This part gives a pipette's volume dial its clicks, carries the lock ring and closes the counter. Heights are from the frame's top face.

- Frame: 16.5 mm bore, 2.9 mm deep, with number wheels just below and a 1.5 mm axle to shut in, 9.8 mm behind the axis. Two 1.7 mm screws, 7.2 mm to each side and 7.2 mm behind the axis.
- Dial hub: 10 mm across, tapering to 9.3 mm. From 15.2 to 19.7 mm it has 50 serrations, 0.3 mm deep.
- Lock ring: starts at 1.2 mm; bore 13.2 mm, tapering to 12.8 mm at 20.2 mm. It turns 60°. From 15.7 mm up it has two flats 11.8 mm apart, which must block the clicks when locked. Four grooves, tapering upward from 1.25 to 1.05 mm in radius and centred 5.55 mm from the axis, mark open and locked. Seen from above with the front up, the flats lie left and right when locked, and at either end of the turn two grooves lie 30° anticlockwise of front and back.

A click may take 60 N mm, the ring 26 N mm. Springing must survive steam at 121 °C. 4,000 a year.

Four springs, a bearing and a lid fit in one moulding if the material stays springy after steam. PEEK does, and it wears well against the hub.

A 1.2 mm flange takes the screws and covers the axle. Below it a short spigot centres in the frame's bore and keeps the wheels down. Above it a 13 mm journal carries the ring.

Two pawls rise 11 mm from the journal, 6 mm wide at the root and 3 mm at the tip, so the bending spreads along them. Each has three teeth, moulded 0.1 mm into the hub's serrations so that they press at rest. Their backs are drawn at about 11.5 mm across, under 0.15 mm a side from the ring's flats. A tooth needs 0.3 mm to jump, so the locked dial cannot click.

Two more fingers between them carry rounded nibs of 1.2 mm radius, which drop into the ring's grooves at either end of its turn. Side slides form the nibs.

The part in CadQuery (millimetres):

```python
"""Lock collet. +X is up and +Z the front.

The part starts at x = 0, the spigot's lower end, 2.9 mm below the frame's top face.
FRAME_TOP and the constants in X count from the pipette's lower end, as does NIB_TOP.
"""

import math
import cadquery as cq

DRAFT = 0.6
CLEARANCE_D = 1.9
FRAME_TOP = 177.3
COUNTER_R = 8.25
WHEEL_X = 156.6
WHEEL_PITCH = 5.9
HUB_R = 5
TICKS = 50
COLLET_X = WHEEL_X + 3 * WHEEL_PITCH + 0.1
FINGER_X, PAWL_X, PAWL_L, PAWL_R, PAWL_W = 185, 193, 3, 5.75, (6, 3)
CLICK_R, CLICK_DEPTH, PRELOAD = 4.65, 0.3, 0.1
JOURNAL_R = 6.5
NIB_R = 1.2
NIB_AT = 5.55
NIB_TOP = 194
DETENT_ANGLE = 120
FLANGE_T, SCREW_CIRCLE_R = 1.2, 10.2
COLLET_SCREWS = [(side * SCREW_CIRCLE_R * math.sqrt(0.5), -SCREW_CIRCLE_R * math.sqrt(0.5)) for side in (1, -1)]


def across(x):
    """The plane square to the pipette's axis at x; its own x and y are Y and Z."""
    return cq.Workplane("YZ", origin=(x, 0, 0))


def turned(*outline):
    """Revolves an outline of (x, radius) about the X axis."""
    return cq.Workplane("XY").polyline(outline).close().revolve(360, (0, 0, 0), (1, 0, 0))


def sideways(*outline):
    """Extrudes a side view, drawn in x and z, right across the part."""
    return cq.Workplane("XZ").polyline(outline).close().extrude(30, both=True)


def clicks(tip):
    """The hub's serration, with a groove at +Y and -Y."""
    corners = []
    for k in range(2 * TICKS):
        radius, angle = tip - CLICK_DEPTH * (k % 2 == 0), math.pi * k / TICKS
        corners.append((radius * math.cos(angle), radius * math.sin(angle)))
    return corners


def collet_bore():
    return [(0, HUB_R), (PAWL_X - COLLET_X, CLICK_R + 0.17)]


def pawl_sides():
    """The pawls widen toward their roots, to bear a forced dial."""
    root, tip = FINGER_X - COLLET_X, PAWL_X + PAWL_L - COLLET_X
    return sideways((root, -PAWL_W[0] / 2), (tip, -PAWL_W[1] / 2), (tip, PAWL_W[1] / 2), (root, PAWL_W[0] / 2))


flange, root, pawl, nib = (x - COLLET_X for x in (FRAME_TOP, FINGER_X, PAWL_X, NIB_TOP))
tip, r = pawl + PAWL_L, JOURNAL_R - 0.07

# pawls and nibs are drawn as moulded, into what they press on
collet = turned((root, 0), (root, PAWL_R + 0.15), (tip, PAWL_R), (tip, 0)).intersect(pawl_sides())
collet = collet.union(
    turned((0, 0), (0, COUNTER_R - 0.06), (flange, COUNTER_R - 0.02), (flange, SCREW_CIRCLE_R - 0.1), (flange + FLANGE_T, SCREW_CIRCLE_R - 0.1),
           (flange + FLANGE_T, JOURNAL_R), (root, r), (root, 0))
)
collet = collet.cut(turned((0, 0), *collet_bore(), (pawl, 0)))

# three teeth on each pawl
teeth = (
    across(pawl).circle(collet_bore()[1][1]).extrude(PAWL_L)
    .cut(across(pawl).rect(12, 1.7).extrude(PAWL_L))
    .union(across(pawl).polyline(clicks(CLICK_R - PRELOAD)).close().extrude(PAWL_L))
)
collet = collet.cut(teeth)

# two fingers whose nibs hold the ring open or locked
fingers = turned((root, 0), (root, r), (nib, r - 0.1), (nib, 0)).intersect(
    across(root).transformed(rotate=(0, 0, DETENT_ANGLE)).rect(16, 4.2).extrude(nib - root, taper=DRAFT)
)
for angle in (DETENT_ANGLE, DETENT_ANGLE + 180):
    fingers = fingers.union(
        turned((nib - 2, 0), (nib - 2, NIB_R), (nib - 0.8, NIB_R), (nib, 0.7), (nib, 0))
        .translate((0, NIB_AT, 0))
        .rotate((0, 0, 0), (1, 0, 0), angle)
    )
fingers = fingers.cut(turned((root, 0), (root, r - 1.25), (nib, r - 1.15), (nib, 0)))
collet = collet.union(fingers)

# openings for the two screws in the flange's rim; the flange also shuts the axle in
collet = collet.cut(across(flange).pushPoints(COLLET_SCREWS).circle(CLEARANCE_D / 2).extrude(FLANGE_T))

result = collet
```
